We need a leg that holds the unsteered middle wheel on the right of a rover. Put the datum at the wheel's centre, x forward, y up, z outward.

Above and behind the wheel is a swinging beam, whose inner face is at z = -41. It has M4 threads at (-65.3, 83.9) and (-47.3, 76.9). The leg goes on from the inside.

The wheel is driven by a gearmotor 25 mm in diameter, 24.4 at its rear can, that reaches 58 mm inward from its front face. The face belongs at z = 5. It has two M3 holes 17 mm apart and a 7 mm boss. The tyre's inner edge is at z = -38, and the hub starts at z = 12.

The wheel carries 21 N. Stalled, it pushes 27 N along the ground, 66 mm below the datum. Five a year; expect dust and dew.

Everything hangs on two screws only 19.3 mm apart, so I check them first. The ground is 146 mm below them and the wheel 56 mm ahead. Together that is 27 × 0.146 + 21 × 0.056 = 5.1 N m, or about 265 N on each screw. Their direct share of the two forces brings the worse one to 280 N. In a leg 14 mm thick, a 4 mm screw then presses with 5.0 MPa, which PETG bears.

The leg is a flat plate from z = -55 to -41. Its outer face bolts straight onto the beam and clears the tyre by 3 mm. It sweeps down in two arcs to the motor's tube.

The tube is 31 mm outside, with a 25.2 mm bore and a 3 mm end wall for the two face screws. Its inner end is slit and has a pinch screw, because the can is thinner than the gearbox and would otherwise sit loose. Printed inner face down, the leg bends along its layers and the tube stands upright and comes out round. The end wall is then a ceiling over the bore, and the motor seats on it, so print it on support and draw that out through the open inner end.

The part in CadQuery (millimetres):

```python
"""Middle leg right."""

import math
import cadquery as cq

LEAD_IN = 0.5
PILOT = {2.2: 1.8, 2.9: 2.4, 3.5: 2.9}  # for tapping screws
CLEAR = {2.2: 2.6, 2.9: 3.4, 3: 3.4, 4: 4.5, 5: 5.5, 8: 8.4}
WHEEL_R = 63
LUG_H = 3
AXLE_Z = WHEEL_R + LUG_H
MIDDLE_X = -14
GEARMOTOR_D = 25
GEARMOTOR_HOLES = 17
GEARMOTOR_FACE = 5
LEG_IN, LEG_OUT, MOTOR_WALL = -55, -41, 3  # from the wheel's middle plane
PINCH_Y, PINCH_Z, PINCH_W, PINCH_SLIT, SPOT_FACE = -22, -48, 18, 5, 1
KNUCKLE_W = 34
PIVOT_X = 85
PIVOT_Z = 247
REAR_KNEE = 37
REAR_SLOPE = 31
REAR_L = 173
BOGIE_X = PIVOT_X - REAR_KNEE - REAR_L * math.cos(math.radians(REAR_SLOPE))
BOGIE_Z = PIVOT_Z - REAR_L * math.sin(math.radians(REAR_SLOPE))
BOGIE_BOLTS = [(21, -8), (39, -15)]


def polar(r, angle, centre=(0, 0)):
    return centre[0] + r * math.cos(math.radians(angle)), centre[1] + r * math.sin(math.radians(angle))


def shifted(spots, x, y=0):
    return [(u + x, v + y) for u, v in spots]


def block(xs, ys, zs):
    return cq.Workplane("XY", origin=(xs[0], ys[0], zs[0])).box(
        xs[1] - xs[0], ys[1] - ys[0], zs[1] - zs[0], centered=False
    )


def boss(d, lo, hi, spots=((0, 0),), axis="z"):
    plane = {"z": "XY", "x": "YZ"}[axis]
    return cq.Workplane(plane).workplane(offset=lo).pushPoints(spots).circle(d / 2).extrude(hi - lo)


def seat(d, mouth, floor):
    """A bore along z with a lead-in at its mouth."""
    return (
        cq.Workplane("XZ")
        .polyline([
            (0, mouth),
            (d / 2 + LEAD_IN, mouth),
            (d / 2, mouth + math.copysign(LEAD_IN, floor - mouth)),
            (d / 2, floor),
            (0, floor),
        ])
        .close()
        .revolve(360, (0, 0), (0, 1))
    )


def slot(start, end, width, lo, hi):
    dx, dy = end[0] - start[0], end[1] - start[1]
    return (
        cq.Workplane("XY", origin=(0, 0, lo))
        .center((start[0] + end[0]) / 2, (start[1] + end[1]) / 2)
        .slot2D(math.hypot(dx, dy) + width, width, math.degrees(math.atan2(dy, dx)))
        .extrude(hi - lo)
    )


def motor_tube(leg):
    """Holds a gearmotor about the origin, with pinch ears under its inner end."""
    return (
        leg.union(boss(KNUCKLE_W, LEG_IN, LEG_OUT))
        .union(block((-PINCH_W / 2, PINCH_W / 2), (PINCH_Y - 5, -12), (LEG_IN, LEG_OUT)))
        .union(boss(GEARMOTOR_D + 2 * MOTOR_WALL, LEG_OUT, GEARMOTOR_FACE + MOTOR_WALL))
        .cut(seat(GEARMOTOR_D + 0.2, LEG_IN, GEARMOTOR_FACE))
        .cut(boss(7.5, 0, 10))
        .cut(boss(CLEAR[3], 0, 10, [(GEARMOTOR_HOLES / 2, 0), (-GEARMOTOR_HOLES / 2, 0)]))
        .cut(block((-PINCH_SLIT / 2, PINCH_SLIT / 2), (PINCH_Y - 6, 0), (LEG_IN, LEG_IN + 35)))  # the can is 0.6 thinner than the gearbox
        .cut(boss(CLEAR[2.9], 0, PINCH_W, [(PINCH_Y, PINCH_Z)], "x"))
        .cut(boss(6.2, PINCH_W / 2 - SPOT_FACE, PINCH_W, [(PINCH_Y, PINCH_Z)], "x"))
        .cut(boss(PILOT[2.9], -PINCH_W, 0, [(PINCH_Y, PINCH_Z)], "x"))
    )


def make_middle_leg_right():
    bolts = shifted(BOGIE_BOLTS, BOGIE_X - MIDDLE_X, BOGIE_Z - AXLE_Z)
    leg = (
        cq.Workplane("XY", origin=(0, 0, LEG_IN))
        .moveTo(-72, 50)
        .lineTo(*polar(11, 180, bolts[0]))
        .lineTo(*bolts[0])
        .lineTo(*polar(11, 20, bolts[1]))
        .lineTo(-32, 58)
        .radiusArc((12, 12), 120)
        .lineTo(-8, -14)
        .radiusArc((-72, 50), 150)
        .close()
        .extrude(LEG_OUT - LEG_IN)
        .union(slot(*bolts, 22, LEG_IN, LEG_OUT))
    )
    return motor_tube(leg).cut(boss(CLEAR[4], LEG_IN, LEG_OUT, bolts))


result = make_middle_leg_right()
```
